One gloved hand must shut a clamp hoop with this lever, using at most 100 N, and the lever must then stay shut by itself. It turns on a 4 mm pin 82.6 mm from the hoop's axis at 8.4°, in a fork with a 4.8 mm slot, and draws a link with cheeks 12.8 mm apart, whose 4 mm pins are 36.2 mm apart and whose far pin hooks on 82 mm out at -10°; the link's pull reaches 400 N. Shut, it lies along the hoop, which has a 73.5 mm outer radius, and enters a second 4.8 mm fork 82 mm out at 56°, where a 5 mm padlock shackle passes through both. Each fork is 12 mm thick and rounded to a 5 mm radius about its hole. No part of it may reach beyond 100 mm from the axis; 20,000 a year, outdoors.

I set the link's pivot 10.2 mm from the fulcrum and the handle's tip 88.6 mm from it. Even if the full 400 N acted at the whole crank, the hand would need 400 × 10.2 / 88.6 = 46 N.

The pivot lies at 15.5° when shut. There the link has passed its tightest point and slackened by 0.34 mm, so its pull presses the lever on to the hoop. A short rib at 44° takes that force.

Glass-filled nylon, moulded in two plates, suits the curved shape. The body is 12 mm thick, which fits between the link's cheeks and fills the hand. Pockets from both sides leave a 3 mm web and keep the walls even. Where it enters the forks it thins to 4.4 mm, bevelled at the padlock's fork to find the slot.

The tip stands 14.5 mm off the hoop for a finger, and ends 92 mm from the axis.

CAD program (FreeCAD, mm):

```python
"""Lever."""

import FreeCAD as App
import Part
from FreeCAD import Vector
import math


def polar(r, angle):
    return Vector(r * math.cos(math.radians(angle)), r * math.sin(math.radians(angle)), 0)


HOOP_R = 73.5
TONGUE = 2.2
FORK = 6
PLAY = 0.2
HOOP_PIN = 4
LEVER_R, LEVER_W, KNEE_ANGLE, REST_ANGLE, LOCK_ANGLE, LOCK_HOLE = 82, 9, 15.5, 44, 56, 5.5
FULCRUM = polar(82.6, 8.4)
LEVER_TIP = polar(90, 70)
LEAD_IN = 1.3
KNEE = polar(LEVER_R, KNEE_ANGLE)
LOCK = polar(LEVER_R, LOCK_ANGLE)

ORIGIN = Vector(0, 0, 0)
Z = Vector(0, 0, 1)


def bar(a, b, width):
    """A round-ended bar between two points."""
    angle = math.degrees(math.atan2(b.y - a.y, b.x - a.x))
    along, left = polar(width / 2, angle), polar(width / 2, angle + 90)
    return Part.Wire([
        Part.LineSegment(a - left, b - left).toShape(),
        Part.Arc(b - left, b + along, b + left).toShape(),
        Part.LineSegment(b + left, a + left).toShape(),
        Part.Arc(a + left, a - along, a - left).toShape(),
    ])


def arc(start, end, width):
    """A round-ended slot along the lever's arc."""
    inner, outer = LEVER_R - width / 2, LEVER_R + width / 2
    middle = (start + end) / 2

    def cap(angle, side):
        return polar(LEVER_R, angle) + polar(width / 2, angle + side * 90)

    return Part.Wire([
        Part.Arc(polar(outer, start), polar(outer, middle), polar(outer, end)).toShape(),
        Part.Arc(polar(outer, end), cap(end, 1), polar(inner, end)).toShape(),
        Part.Arc(polar(inner, end), polar(inner, middle), polar(inner, start)).toShape(),
        Part.Arc(polar(inner, start), cap(start, -1), polar(outer, start)).toShape(),
    ])


def flat(outline):
    """A bar or arc as thick as the tongue."""
    return Part.Face(outline).extrude(Z * (2 * TONGUE)).translated(Z * -TONGUE)


def tapered(profile, start, end, width):
    """A bar or arc as thick as the fork, narrowing by 1 degree both ways from the middle."""
    top_width = width - 2 * FORK * math.tan(math.radians(1))
    middle = profile(start, end, width)
    top = profile(start, end, top_width).translated(Z * FORK)
    half = Part.makeLoft([middle, top], True, True)
    return half.fuse(half.mirror(ORIGIN, Z)).removeSplitter()


def pocket_outline(inset, z):
    """A pocket's rounded rectangle, drawn in on all sides by the inset."""
    r = 1 - inset
    x, y = (LEVER_W - 4.5) / 2 - 1, 8.5 / 2 - 1
    corners = []
    for cx, cy, angle in ((x, y, 0), (-x, y, 90), (-x, -y, 180), (x, -y, 270)):
        centre = Vector(LEVER_R + cx, cy, z)
        corners.append(Part.Arc(
            centre + polar(r, angle), centre + polar(r, angle + 45), centre + polar(r, angle + 90)
        ))
    edges = []
    for i in range(4):
        edges.append(corners[i].toShape())
        edges.append(Part.LineSegment(corners[i].EndPoint, corners[(i + 1) % 4].StartPoint).toShape())
    return Part.Wire(edges)


lever = flat(bar(FULCRUM, KNEE, LEVER_W))
for piece in (
    flat(arc(KNEE_ANGLE, LOCK_ANGLE + 6, LEVER_W)),
    flat(bar(polar(LEVER_R, REST_ANGLE), polar(HOOP_R + 2, REST_ANGLE), 4)),  # rests on the hoop
    tapered(arc, KNEE_ANGLE, LOCK_ANGLE - 8, LEVER_W - 0.2),
    tapered(bar, polar(LEVER_R + 2, LOCK_ANGLE + 7), LEVER_TIP, 4),  # stands off the hoop for a finger
):
    lever = lever.fuse(piece).removeSplitter()

# the tongue is bevelled where it enters the padlock fork
for side in (1, -1):
    edge = Vector(LEVER_R - LEVER_W / 2, 0, side * TONGUE)
    r = 1.4 * LEAD_IN * math.sqrt(2) / 2
    diamond = Part.makePolygon([
        edge + Vector(r, 0, 0),
        edge + Vector(0, 0, -r),
        edge + Vector(-r, 0, 0),
        edge + Vector(0, 0, r),
        edge + Vector(r, 0, 0),
    ])
    bevel = Part.Face(diamond).revolve(ORIGIN, Z, 9).rotated(ORIGIN, Z, LOCK_ANGLE - 4.5)
    lever = lever.cut(bevel)

# pockets between ribs
pocket_depth = FORK - 1.5
pocket = Part.makeLoft(
    [
        pocket_outline(0, -FORK),
        pocket_outline(pocket_depth * math.tan(math.radians(1)), -FORK + pocket_depth),
    ],
    True,
    True,
)
top_pocket = pocket.mirror(ORIGIN, Z)
for i in range(4):
    angle = KNEE_ANGLE + 7 + i * 30 / 4
    lever = lever.cut(pocket.rotated(ORIGIN, Z, angle)).cut(top_pocket.rotated(ORIGIN, Z, angle))

for at, d in ((FULCRUM, HOOP_PIN + PLAY), (KNEE, HOOP_PIN + PLAY), (LOCK, LOCK_HOLE)):
    lever = lever.cut(Part.makeCylinder(d / 2, 2 * FORK, at - Z * FORK))

result = lever.removeSplitter()
Part.show(result)
```
